The lift module's case, bent from 1.5 mm steel sheet, is open at the back so that motors and sensors can be reached. Close that opening with something a technician can take off straight to the rear.

Origin: middle of the case's back, at the level of the base plate. The back is flat from x = -72.5 to 72.5, and the opening runs from x = -48.5 to 48.5 over the full height. From z = 150 upward a skirt covers it, hanging 2.5 mm behind the case's outer face. M3 threads sit behind the case wall at x = ±56, z = 25 and 130. Spilled liquid may drip from the skirt, and the outside is wiped with ethanol. There is no load beyond a hand's push. We need 150 a year.

A flat cover is enough: 1.5 mm DC01 sheet like the case, laser-cut without any bend and powder-coated against drips and ethanol.

It is 132 mm wide, so it overlaps the opening by 17.5 mm on each side. That strip has room for the screws and ends 6.5 mm before the case's bends, so the panel lies flat.

It is 149 mm high, from the base to 1 mm below the skirt. If it reached up behind the skirt, it could not come straight off to the rear. At 1.5 mm thick it also lies 1 mm inside the skirt, so drips from the skirt's edge fall outside it.

The four holes are 4 mm for M3 screws. The 0.5 mm of play on each side takes up the coating and small errors between panel, case and threads. The corners are rounded to 3 mm.

The model, in CadQuery:

```python
"""Module panel, drawn flat: y is the height above the base plate (the brief's z), and z runs through the sheet from its outer face toward the case."""

import cadquery as cq

SHEET = 1.5
PANEL = (132, 149)
PILLAR_XS = (-56, 56)
CASE_SCREW_ZS = (25, 130)
CASE_SCREWS = [(x, z) for x in PILLAR_XS for z in CASE_SCREW_ZS]

panel = (
    cq.Workplane("XY")
    .rect(*PANEL)
    .extrude(SHEET)
    .translate((0, PANEL[1] / 2, 0))
    .edges("|Z")
    .fillet(3)
)

result = (
    panel.faces(">Z")
    .workplane(origin=(0, 0, SHEET))
    .pushPoints(CASE_SCREWS)
    .hole(4)
)
```
